This part joins the output of a robot's elbow reducer to the steel tube that carries the forearm. A hollow input shaft ends inside it. Datum: reducer's output face z = 0, the tube below.

- Reducer: outside 86, sixteen M4 threads on 77 from 0°, 10 deep.
- Tube: flange 86 × 6 with the same sixteen holes, bore 51, 33 deep. Its screws go up through this part into the reducer, and their heads must not stand out below.
- Shaft: 35, ends at z = −16.5. Bearing 35 × 47 × 7 from z = 0, outer ring free to slide, thrust downward. Below it a lip seal 35 × 42 × 4.
- Cable sleeve 27 outside, flange at z = −27, three M3 on 40.
- Load: 98 N m about the axis, 258 N m tilt, 300 N down.

Every robot has one; 150 robots a year.

Everything here is round and shares one axis, so the hub is turned from 6061, drilled and painted.

Tilt loads the screws most: 4 × 258 / (16 × 0.077) = 840 N on the worst M4, plus about 20 N of weight. The hub itself is squeezed between two steel faces, so a 5.5 mm web is enough. With the tube's 6 mm flange, an M4 × 20 screw then has 8.5 mm left for the reducer's thread.

Above the web a 5.5 mm rim centres the hub on the reducer's outside. Below it a pocket 10 mm deep takes the flange and the 4 mm screw heads, which end flush with the skirt.

A central boss, 51 mm less 0.03, centres the tube. Inside it follow the bearing's seat, a shoulder against the thrust, the seal's seat and a floor at z = −18, which leaves 1.5 mm under the shaft. The boss ends at z = −27, where the sleeve is screwed on.

CAD program (build123d, mm):

```python
"""Elbow hub."""

import math
from types import SimpleNamespace as Sizes
from build123d import *

FIT = 0.03  # a pilot is this much under its bore
SLIP = 0.01  # a seat in which a bearing's ring slides is this much over it (H7)
LEAD = 0.5  # lead-in chamfer
PITCH = {3: 0.5, 4: 0.7, 5: 0.8, 6: 1.0, 8: 1.25}
CLEAR = {3: 3.4, 4: 4.5, 5: 5.5, 6: 6.6, 12: 13.5}
UP, DOWN = 1, -1


def ring(d, n, start=0, x=0):
    """n places on a circle of diameter d round (x, 0)."""
    turns = [math.radians(start + 360 * k / n) for k in range(n)]
    return [(x + d / 2 * math.cos(t), d / 2 * math.sin(t)) for t in turns]


B6807 = (35, 47, 7)
SEAL_WIDE = 4
SEAL_WALL = 3.5
SEAL_GAP = 0.5
CIRCLIP_38 = (36, 1.75, 1.85, 4.2, 5.8)
J2 = Sizes(od=110, ring=16, race=78, lip=[(81, 16), (81, 18)], foot=[(78, 18.3), (82, 18.3), (82, 23), (86, 25), (86, 34, LEAD)], height=34, flex=62, pilot=65, spigot=0, m=4, circle=102, out_circle=77,
           wave=10, hub=38, collar=43, circlip=CIRCLIP_38, bearing=B6807, bore=29, top=43, o_top=89, o_out=68.5)
OUT_SCREWS = 16
INPUT_TAIL = 16.5
SLEEVE_J2 = Sizes(od=27, bore=24, flange=50, circle=40, long=108)
HUB_D, HUB_H, HUB_EDGE = 96, 21, 2
HUB_RIM, HUB_WEB, HUB_SKIRT, HUB_BOSS_H = 5.5, 5.5, 86.5, 27  # the reducer's output is piloted in the rim
SPACER_SEAT = 51
SPACER_HOLES = ring(J2.out_circle, OUT_SCREWS)


def broken(points):
    """An outline with its chamfers: a corner (a, b, c) is broken by c."""
    out = []
    for k, p in enumerate(points):
        if len(p) == 2:
            out.append(p)
            continue
        for q in (points[k - 1], points[(k + 1) % len(points)]):
            share = p[2] / math.dist(p[:2], q[:2])
            out.append((p[0] + (q[0] - p[0]) * share, p[1] + (q[1] - p[1]) * share))
    return out


def section(points):
    """Half the section of a turned shape, from (diameter, z) or (diameter, z, chamfer)."""
    with BuildSketch(Plane.XZ) as half:
        with BuildLine():
            Polyline(*broken([(p[0] / 2, *p[1:]) for p in points]), close=True)
        make_face()
    return half.sketch


def turned(points):
    with BuildPart() as piece:
        revolve(section(points), Axis.Z)
    return piece.part


def plain(d, depth):
    return [(d, 0), (d, depth)]


def tapped(m, depth):
    """A blind thread, drilled three pitches deeper."""
    core = m - PITCH[m]
    return [(m, 0), (m, depth), (core, depth), (core, depth + 3 * PITCH[m])]


def bore_along(starts, way, shape):
    """Holes of a shape, (diameter, depth) from the mouth on, in the piece that is being built."""
    cutter = turned([(0, 0), *shape, (0, shape[-1][1])])
    with Locations(*[Plane(start, z_dir=way) for start in starts]):
        add(cutter, mode=Mode.SUBTRACT)


def holes(spots, z, way, shape):
    bore_along([(x, y, z) for x, y in spots], (0, 0, way), shape)


def bearing_room(gear, z, way, shim=0):
    """Seats of an input shaft's bearing, whose outer ring slides, and of its seal, from z on, as (diameter, z)."""
    d, od, wide = gear.bearing
    shoulder, floor = z + way * (wide + shim), z + way * (wide + shim + SEAL_GAP + SEAL_WIDE)
    return [(od + SLIP, z, LEAD), (od + SLIP, shoulder), (d + 2 * SEAL_WALL, shoulder, 0.3), (d + 2 * SEAL_WALL, floor), (gear.hub, floor)]


def output_inside(gear, sleeve, end):
    """Inside of the piece under a reducer: bearing, seal, room for the shaft's end, bore for the sleeve."""
    floor = gear.spigot - INPUT_TAIL - 1.5
    return [*bearing_room(gear, gear.spigot, DOWN), (gear.hub, floor), (sleeve.od, floor, LEAD), (sleeve.od, end, LEAD)]


SLEEVE_THREAD = 6
HUB_FOOT, HUB_PILOT = HUB_RIM - HUB_H, J2.foot[-1][0] + FIT
HUB_PROFILE = [*output_inside(J2, SLEEVE_J2, -HUB_BOSS_H), (SPACER_SEAT - FIT, -HUB_BOSS_H, LEAD), (SPACER_SEAT - FIT, HUB_FOOT), (HUB_D, HUB_FOOT, HUB_EDGE), (HUB_D, HUB_RIM, HUB_EDGE),
               (HUB_PILOT, HUB_RIM, LEAD), (HUB_PILOT, 0)]

with BuildPart() as hub:
    revolve(section(HUB_PROFILE), Axis.Z)
    revolve(section([(SPACER_SEAT - FIT, HUB_FOOT), (HUB_SKIRT + 2 * LEAD, HUB_FOOT), (HUB_SKIRT, HUB_FOOT + LEAD), (HUB_SKIRT, -HUB_WEB), (SPACER_SEAT - FIT, -HUB_WEB)]), Axis.Z, mode=Mode.SUBTRACT)
    holes(SPACER_HOLES, 0, DOWN, plain(CLEAR[4], HUB_WEB))
    holes(ring(SLEEVE_J2.circle, 3), -HUB_BOSS_H, UP, tapped(3, SLEEVE_THREAD))

result = hub.part
```
